After welding, the hull plate that carries a sprocket's bearing housing may stand up to 2 mm too far in or out. The sprocket should still line up with the track's rollers to within 1 mm. I'd like a simple packing piece between plate and housing that the fitter can use to correct this.

From the sprocket's axis: the housing's flange is 150 mm square with R16 corners, its spigot is 133.6 mm across and enters a 134 mm bore in the plate, and four M12 x 30 bolts stand on a 118 mm square. They pass a 2.5 mm washer and the 14 mm flange into threads in the 12.7 mm plate. The joint carries the full side load of the track, and it gets wet. 240 a year as standard fit.

One flat shim is the standard fit, and the fitter leaves it out or doubles it. With a thickness of 1.52 mm that gives a step of 1.5 mm either way. The sprocket then ends within about 0.8 mm of its line, and errors of up to 2.3 mm are covered.

The bolts allow it. With two shims, 30 - 2.5 - 14 - 3 = 10.5 mm of thread still engages.

The shim copies the flange's full outline, so the housing is backed right out to its corners and cannot rock under the track's pull. The middle hole is 136 mm, clear of the spigot, so the shim never takes part in centring. The bolt holes are 13.5 mm. Sheet S235 is laser-cut and zinc-plated, since a thick paint film would creep under the bolts.

The model, in build123d:

```python
"""Housing shim."""

from build123d import *

SHIM_T = 1.52
CLEAR = {3: 3.4, 4: 4.5, 5: 5.5, 6: 6.6, 8: 9, 10: 11, 12: 13.5, 16: 17, 20: 22}  # clearance holes
SIDES = (-1, 1)  # either side of the middle, in x and in y
FLANGE = 150
FLANGE_R = 16
FLANGE_BOLTS = 118
SPIGOT_D = 134


def square_pattern(side):
    return [(a * side / 2, b * side / 2) for a in SIDES for b in SIDES]


with BuildPart() as part:
    with BuildSketch():
        RectangleRounded(FLANGE, FLANGE, FLANGE_R)
        Circle(SPIGOT_D / 2 + 1, mode=Mode.SUBTRACT)
        with Locations(square_pattern(FLANGE_BOLTS)):
            Circle(CLEAR[12] / 2, mode=Mode.SUBTRACT)
    extrude(amount=SHIM_T)

result = part.part
```
